The tray carries a 45 kg battery across the middle of a rover's hull. All positions are from the battery's centre, lengthwise and across.

The battery is 390 mm long and 340 mm wide, flat underneath. Its ears have clearance holes for M6 at ±120, ±180. The tray rests on two steel ledges that run lengthwise, flat from 70 to 101 mm either side of the centre. M5 threads in them, at -132 and +158, ±84, also hold covers that lie under the tray. The battery sits directly over these screws.

Expect slopes of 30 degrees and jolts of 3 g, so 1.3 kN. The battery is lifted out from above when a chain is renewed, and nobody can reach a nut underneath. The hull is closed, but damp. 40 a year.

No nut can be reached, so the plate itself must hold the M6 threads. At 8 mm thick it gives them 1.3 diameters. It also takes the M5 heads in countersinks, so the battery lies flat over them.

The tray is S355, laser cut, tapped and powder coated. It is 380 mm wide, to reach the ears' holes at ±180 mm, and 354 mm long, which takes in the ledge screws.

The middle does little work. A window of 224 x 310 mm takes out about 4.4 kg and leaves strips 65 mm wide at the ends and 35 mm at the sides. The end strips cross both ledges.

If the ears alone carried a jolt, each would bear 331 N, 79 mm outside the ledge. That is 26 N m on 65 x 8² / 6 = 693 mm³, or 38 MPa. The thickness is set by the threads, not by the load.

The part in build123d (millimetres):

```python
"""Battery tray."""

from build123d import *

HEAVY = 8
PASS = {3: 3.4, 4: 4.5, 5: 5.5, 6: 6.6, 8: 9, 12: 13.5, 16: 17.5}  # clearance holes
SUNK = 2.24  # ISO 10642 head, in diameters


def grid(x, y):
    return [(i * x, j * y) for i in (1, -1) for j in (1, -1)]


COVER_HOLES_X = (160, 450)
COVER_HOLE_Y = 84
BATTERY_AT, BATTERY, BATTERY_EAR, BATTERY_HOLES, TRAY_L = 292, (390, 340, 196), 20, grid(120, 180), 354


def circles(spots, d):
    with BuildSketch() as sketch:
        with Locations(*spots):
            Circle(d / 2)
    return sketch.sketch


TRAY_HOLES = [(x - BATTERY_AT, side * COVER_HOLE_Y) for x in COVER_HOLES_X for side in (1, -1)]

long, wide = TRAY_L, BATTERY[1] + 2 * BATTERY_EAR
with BuildPart() as tray:
    with BuildSketch():
        RectangleRounded(long, wide, 12)
        RectangleRounded(long - 130, wide - 70, 20, mode=Mode.SUBTRACT)
        add(circles(BATTERY_HOLES, 6), mode=Mode.SUBTRACT)
    extrude(amount=-HEAVY)
    with Locations(*TRAY_HOLES):
        CounterSinkHole(PASS[5] / 2, SUNK * 5 / 2, counter_sink_angle=90)

result = tray.part
```
